- Turns a robot's arm, and slips when somebody holds the arm.
- Its shaft is 14 mm in diameter with a collar 26 across; the collar's face is the datum.
- A steel washer, 28 across and 2 thick, presses the gear on that collar with 240 N from a 20 mm coil spring. The washer turns with a flat on the shaft that begins 2.5 from the datum.
- The gear must slip on the shaft at about 1 N m, smoothly and without regular greasing.
- Driving pinion: steel, module 1, 20 teeth, 20-degree pressure angle, 30 mm from the shaft, teeth from 0 to 7.
- Quiet running matters: people stand next to it.
- 4,000 a year, two in each robot.

A 20-tooth pinion at 30 mm centres calls for 40 teeth. Acetal suits both jobs: it runs quietly on steel teeth and slides evenly on steel faces, so the gear's own web can be the clutch lining.

Two faces rub at a mean radius of about 10.4 mm. With a friction of 0.2 they hold 2 x 0.2 x 240 x 0.0104 = 1.0 N m. The friction is an estimate, so the spring is set on the bench.

The web is 3 mm thick, so the washer always lands on the shaft's flat, which starts at 2.5. Beyond the web the gear is cored out to 33 mm, which gives the 28 mm washer room and leaves a 2.2 mm rim under the teeth. The bore is 14.2, loose enough to turn on the shaft.

At 1 N m the teeth see 50 N over 7 mm of width, roughly 18 MPa at the root. The gear is moulded, with three gates on the web to keep it round.

The model, in build123d:

```python
"""Shoulder gear."""

import math
from build123d import *

DRAFT = 1
MODULE = 1
GEAR_W = 7
BACKLASH = 0.2
GEAR_PLAY = 0.2
SHOULDER_TEETH = 40
GEAR_WEB = 3
GEAR_RIM = 2.2
CLUTCH_D = 14
ON = (Align.CENTER, Align.CENTER, Align.MIN)


def peg(plane, d, length, draft=DRAFT):
    """A round post or pin from a plane along its normal, which widens by the draft."""
    plane = Plane(plane.origin, plane.x_dir * 0.8 + plane.y_dir * 0.6, plane.z_dir)
    return Solid.make_cone(d / 2, d / 2 + length * math.tan(math.radians(draft)), length, plane) if draft else Solid.make_cylinder(d / 2, length, plane)


def facing(way, x, y, z):
    """A plane at a point, facing along an axis such as "-y"."""
    return Plane((x, y, z), z_dir={"x": (1, 0, 0), "y": (0, 1, 0), "z": (0, 0, 1), "-x": (-1, 0, 0), "-y": (0, -1, 0), "-z": (0, 0, -1)}[way])


def polar(r, degrees):
    return r * math.cos(math.radians(degrees)), r * math.sin(math.radians(degrees))


def gear_outline(teeth):
    """Involute teeth of 20 degrees, one of them on +x."""
    pitch = MODULE * teeth / 2
    base, tip, root = pitch * math.cos(math.radians(20)), pitch + MODULE, pitch - 1.25 * MODULE
    involute = lambda r: math.tan(a := math.acos(min(base / r, 1))) - a
    half = lambda r: math.degrees((math.pi * MODULE / 2 - BACKLASH / 2) / (2 * pitch) + involute(pitch) - involute(r))
    with BuildSketch() as outline:
        with BuildLine():
            for turn in (360 * k / teeth for k in range(teeth)):
                flank = lambda side: [polar(r, turn + side * half(r)) for r in (root, pitch, tip)]
                ThreePointArc(*flank(-1))
                Line(flank(-1)[2], flank(1)[2])
                ThreePointArc(*flank(1))
                Line(flank(1)[0], polar(root, turn + 360 / teeth - half(root)))
        make_face()
    return outline.sketch


def gear_pocket(teeth):
    """Cores the gear out down to its web."""
    return peg(facing("z", 0, 0, GEAR_WEB), MODULE * (teeth - 2.5) - 2 * GEAR_RIM, GEAR_W)


teeth = SHOULDER_TEETH
seat = CLUTCH_D

with BuildPart() as gear:
    extrude(gear_outline(teeth), GEAR_W)
    add(gear_pocket(teeth), mode=Mode.SUBTRACT)
    Cylinder((seat + GEAR_PLAY) / 2, GEAR_W, align=ON, mode=Mode.SUBTRACT)

result = gear.part
```
